- Closes a camera housing and carries camera and lamps; 10 yearly.
- Datum: lens axis, on the plate's back face.
- Housing: mouth 76 × 37, screws 2.2 at ±34, ±14.5. A 1.5 mm foam gasket between is to be squeezed to 1. It covers the plate's back, and its tight holes seal lens and signal LEDs against drips.
- Camera: lens Ø14, its front 12.5 ahead of the board's face; holes at ±10.5, ±6.25 for 2.2 tapping screws.
- Lamp board: 59 × 31 with an opening 27.5 × 18.5 round the camera; holes at ±26, ±11.7. Its face lies 4 behind the plate.
- Two clear windows, 10 × 14 with a flange 1 wide and 1 thick, at x ±26, sealed in from behind.
- Signal LEDs Ø5 at ±19.5, 11.7.
- Parts on it may reach 80 °C; drips outside.

The screws sit in posts that get as warm as the camera, up to 80 °C. PETG is good for about 70, so the plate is powder-printed in PA12, which also needs no support under posts on one side and bevels on the other.

The plate is 2.5 mm thick. Camera posts 9 mm long then leave the lens 1 mm proud, so the plate's edge doesn't cut a wide view; the Ø15 lens hole also flares to 17. The lamp board's posts are 4 mm long. All posts are Ø5, which lets the camera's four pass through the board's opening.

Pilots are 1.8 mm. Those under the lamp board stop 1.1 mm short of the front, so no water gets in. Each window has a stepped opening whose 1 mm rebate takes the flange from behind.

Round each housing screw a 1 mm collar stops the plate, so the gasket is squeezed by a third however hard the screw is turned.

CAD program (build123d, mm):

```python
"""Camera plate. Nylon, since its posts carry the warm camera and the lamps' board."""

from build123d import *

PLAY = 0.3  # on each side of a signal LED, but in all on a window's length and width
LEAD_IN = 0.5
NYLON_PILOT = 1.8
BASE_W = 76
CAMERA_H = 37
CAMERA_WALL = 2.5
PLATE_SCREWS = [(x, y) for x in (-34, 34) for y in (-14.5, 14.5)]
CAMERA_SCREWS = [(x, y) for x in (-10.5, 10.5) for y in (-6.25, 6.25)]
LENS_D, LAMP_D, POST_D, CAMERA_POST, LAMP_POST = 14, 5, 5, 9, 4
GASKET_FITTED = 1
GASKET_STOP = 4.4
SIGNAL_LAMPS = [(-19.5, 11.7), (19.5, 11.7)]  # red and green
FLOOD_LAMPS = [(-26, 0), (26, 0)]
FLOOD = (10, 14)
FLOOD_FLANGE = 1
HEAD_SCREWS = [(x, y) for x in (-26, 26) for y in (-11.7, 11.7)]
CUT = Mode.SUBTRACT
ON_Z = (Align.CENTER, Align.CENTER, Align.MIN)


def block(x0, x1, y0, y1, z0, z1, mode=Mode.ADD):
    with Locations(((x0 + x1) / 2, (y0 + y1) / 2, (z0 + z1) / 2)):
        Box(abs(x1 - x0), abs(y1 - y0), abs(z1 - z0), mode=mode)


def rounds(d, start, end, places=((0, 0),), mode=Mode.ADD, on=Plane.XY):
    """Posts or holes square to a plane."""
    with Locations(*[on.location * Pos(x, y, min(start, end)) for x, y in places]):
        Cylinder(d / 2, abs(end - start), align=ON_Z, mode=mode)


def sinks(d, mouth_d, face, way, places=((0, 0),), on=Plane.XY):
    """Countersinks or lead-ins of 90 degrees that run from a face along way (1 or -1)."""
    with Locations(*[on.location * Pos(x, y, face) * Rot(90 - 90 * way, 0, 0) for x, y in places]):
        Cone(mouth_d / 2, d / 2, (mouth_d - d) / 2, align=ON_Z, mode=CUT)


with BuildPart() as plate:
    block(-BASE_W / 2, BASE_W / 2, -CAMERA_H / 2, CAMERA_H / 2, 0, CAMERA_WALL)
    chamfer(plate.faces().sort_by(Axis.Z)[-1].edges(), LEAD_IN)
    rounds(POST_D, -CAMERA_POST, 0, CAMERA_SCREWS)
    rounds(POST_D, -LAMP_POST, 0, HEAD_SCREWS)
    rounds(GASKET_STOP, -GASKET_FITTED, 0, PLATE_SCREWS)
    rounds(NYLON_PILOT, -CAMERA_POST, -2, CAMERA_SCREWS, CUT)
    rounds(NYLON_PILOT, -LAMP_POST, 1.4, HEAD_SCREWS, CUT)
    rounds(LENS_D + 1, 0, CAMERA_WALL, mode=CUT)
    sinks(LENS_D + 1, LENS_D + 3, CAMERA_WALL, -1)
    rounds(LAMP_D + 2 * PLAY, 0, CAMERA_WALL, SIGNAL_LAMPS, CUT)
    with Locations(*FLOOD_LAMPS):
        for grown, high in ((0, CAMERA_WALL), (2 * FLOOD_FLANGE, FLOOD_FLANGE)):
            Box(*(size + grown + PLAY for size in FLOOD), high, align=ON_Z, mode=CUT)
    rounds(2.5, -GASKET_FITTED, CAMERA_WALL, PLATE_SCREWS, CUT)

result = plate.part
```
